- One of two carrying handles on the round lid of a 16 kg laboratory unit, used with gloves.
- Datum: the lid's face, z = 0, at the handle's middle, which is 80 mm from the lid's centre. The handle runs square to that radius.
- Fixing: two M8 threaded holes at 62 mm either side of the middle. The M8 x 16 bolts with 18 x 1.5 mm washers should have at least 9 mm of thread in the lid.
- The lid's edge is at radius 120.
- A bottle cap, 98 across, stands at the lid's centre from z = 16.5 to 42.5. Keep 20 mm free round it.
- Small screw heads, 5.7 mm across, stand slightly proud of the lid: one 10 mm outward of the middle, two 34 mm either side of the middle, and two 64 mm either side and 16 mm in towards the lid's centre.
- Load: 480 N on this handle alone, straight up or leaning up to about 30° outward, as the unit tilts when it hangs from one side.
- Wiped with water and 70 % ethanol. 600 a year.

Milled from solid, most of the block would become chips. At 600 a year a simple gravity die pays, so I cast it in A356, mill the soles and bolt seats, and powder coat it.

It is a bridge 146 mm long and 39 mm high, with 31 mm of finger room under the grip. The feet are 20 mm wide and start 48 mm from the middle, clear of the screw heads. The legs lean in by 14° and narrow upward, which also lets the casting leave the die.

The grip is 8 mm deep and 8 to 10 mm wide, and stays 26 mm from the cap. With 480 N straight up, spread over 80 mm of hand, it sees about 52 MPa, and more when the pull leans. A proof pull should cover both.

The bolt seats are milled down to 5 mm above the sole, which leaves the bolts 9.5 mm for the lid. A round 19 mm seat would leave a sharp lip under 0.3 mm thick on both sides of the foot, which can tear a glove. So each seat runs right across the foot and out over its end, and its edges are rounded 0.8 mm after milling, which leaves the washer a flat 18 mm wide; the leg keeps 5.8 mm at its root.

The model, in CadQuery:

```python
"""Handle."""

from math import radians, tan
import cadquery as cq

BOLT_Y = 62
HANDLE_L, HANDLE_H, HANDLE_W = 146, 39, 20
GRIP_L, GRIP_W, GRIP_T, GRIP_STEP = 82, 8, 8, 2.5
PAD_T, HEEL_Y, TOE_Y, LEG_LEAN = 6, 48, 55, 14  # pad and toe as cast, before the seat is milled
WAIST_Z, WAIST_W = 24, 12.5
ARCH_R, BLEND_R, CORNER_R, EDGE_R, DRAFT = 7, 4, 1, 0.8, 3
BOLT_CLEAR = 9
SEAT_W, SEAT_Z, SEAT_R = 19, 5, 0.4  # right across the foot and out over its end, so that no lip is left


def handle_arch():
    """The finger room under the grip, seen from the side."""
    height = HANDLE_H - GRIP_T
    top_y = HEEL_Y - height * tan(radians(LEG_LEAN))
    return (
        cq.Workplane("YZ")
        .workplane(offset=-HANDLE_W)
        .polyline([(-HEEL_Y, 0), (HEEL_Y, 0), (top_y, height), (-top_y, height)])
        .close()
        .extrude(2 * HANDLE_W)
        .edges("|X and >Z")
        .fillet(ARCH_R)
    )


def is_root(edge):
    """Inner corners of the bolt seats, at the foot of the legs."""
    c = edge.Center()
    return 0.1 < c.z < PAD_T and abs(c.y) < BOLT_Y


def is_blend(edge):
    """Bend and shoulder corners of the side profile."""
    c = edge.Center()
    return c.z > PAD_T and GRIP_L / 2 + 1 < abs(c.y) < HANDLE_L / 2 - 1


def is_corner(edge):
    """Tip, step and crest corners of the side profile."""
    c = edge.Center()
    return c.z > 0.1 and (abs(c.y) < GRIP_L / 2 + 1 or abs(c.y) > HANDLE_L / 2 - 1)


def is_flank_rim(edge):
    """Outer edges of the flanks, without the foot and the lines across the hip."""
    z = edge.Center().z
    across_hip = abs(z - (PAD_T + 1)) < 0.5 and edge.BoundingBox().zlen < 0.1
    return z > 0.1 and not across_hip


def handle_casting():
    """The casting with its soles and bolt seats milled and its edges rounded."""
    draft, shoulder_z = tan(radians(DRAFT)), HANDLE_H - GRIP_STEP
    root_y = BOLT_Y - SEAT_W / 2
    tip, root = (HANDLE_L / 2 - SEAT_Z * draft, SEAT_Z), (root_y, SEAT_Z)
    bend = (root_y, PAD_T + (TOE_Y - root_y) / tan(radians(LEG_LEAN)))  # the seat's wall meets the leg's slope
    shoulder = (TOE_Y - (shoulder_z - PAD_T) * tan(radians(LEG_LEAN)), shoulder_z)
    step, crest = (GRIP_L / 2, shoulder_z), (GRIP_L / 2 - GRIP_STEP * draft, HANDLE_H)
    half = [(HANDLE_L / 2, 0), tip, root, bend, shoulder, step, crest]
    side = (
        cq.Workplane("YZ")
        .workplane(offset=-HANDLE_W)
        .polyline(half + [(-y, z) for y, z in reversed(half)])
        .close()
        .extrude(2 * HANDLE_W)
        .edges("|X")
        .filter(is_blend)
        .fillet(BLEND_R)
        .edges("|X")
        .filter(is_root)
        .fillet(SEAT_R)
        .edges("|X")
        .filter(is_corner)
        .fillet(CORNER_R)
        .cut(handle_arch())
    )

    hip_x, hip_z = HANDLE_W / 2 - PAD_T * draft, PAD_T + 1
    front = (
        cq.Workplane("XZ")
        .workplane(offset=-HANDLE_L)
        .moveTo(-HANDLE_W / 2, 0)
        .lineTo(-hip_x, hip_z)
        .threePointArc((-WAIST_W / 2, WAIST_Z), (-GRIP_W / 2, HANDLE_H))
        .lineTo(GRIP_W / 2, HANDLE_H)
        .threePointArc((WAIST_W / 2, WAIST_Z), (hip_x, hip_z))
        .lineTo(HANDLE_W / 2, 0)
        .close()
        .extrude(2 * HANDLE_L)
        .edges("|Y")
        .filter(lambda e: 0.1 < e.Center().z < HANDLE_H - 0.1)
        .fillet(BLEND_R)
    )
    return side.intersect(front).edges("not |X").filter(is_flank_rim).fillet(EDGE_R)


bolts = [(0, BOLT_Y), (0, -BOLT_Y)]
holes = cq.Workplane("XY").pushPoints(bolts).circle(BOLT_CLEAR / 2).extrude(HANDLE_H)

result = handle_casting().cut(holes)
```
